A camera's screen tilts on a hinge arm and must stop dead at 94 degrees, which this part does at each side of the arm. The arm is hardened steel sheet 0.8 mm thick, with a 1.5 mm hole centred 3.0 and 2.5 mm from the tilt axis; 0.53 mm away from its face moves the screen's steel cheek, also 0.8 mm thick, whose corner comes within 1.0 mm of the hole's centre at 94 degrees and whose notch leaves 1.5 mm of radius free round it when the screen is shut. A hard push on the screen puts 90 N on each part, and with two to a camera, 200,000 are needed a year.

A headed pin riveted into the arm needs no thread and cannot work loose like a screw. It is 304 stainless: cold heading forms it, and the metal stays ductile enough for its tail to be set.

The head itself is the stop. At 2 mm across it meets the cheek's corner at the wanted angle, and leaves 0.5 mm in the notch when the screen is shut. It is 1.2 mm high, so it bridges the 0.53 mm gap and covers 0.67 mm of the cheek's edge.

The shank is 1.4 mm, an easy fit in the hole. The 90 N acts about 0.87 mm from the sheet, which gives 90 x 0.87 / 0.27 = 290 MPa at the neck without the support of the head's shoulder. Soft 304 may yield from 205 MPa, so this is to be tested. Behind the sheet the tail is spread to 2 mm across and 0.4 mm thick.

The model, in CadQuery:

```python
"""Stop pin."""

import cadquery as cq

SHEET = 0.8
STOP_D = 1.4
STOP_HEAD = (2, 1.2)
STOP_TAIL = 0.4

d, height = STOP_HEAD
result = (
    cq.Workplane("XY")
    .circle(d / 2)
    .extrude(height)
    .union(cq.Workplane("XY").circle(STOP_D / 2).extrude(-SHEET))
    .union(cq.Workplane("XY").workplane(offset=-SHEET).circle(d / 2).extrude(-STOP_TAIL))
)
```
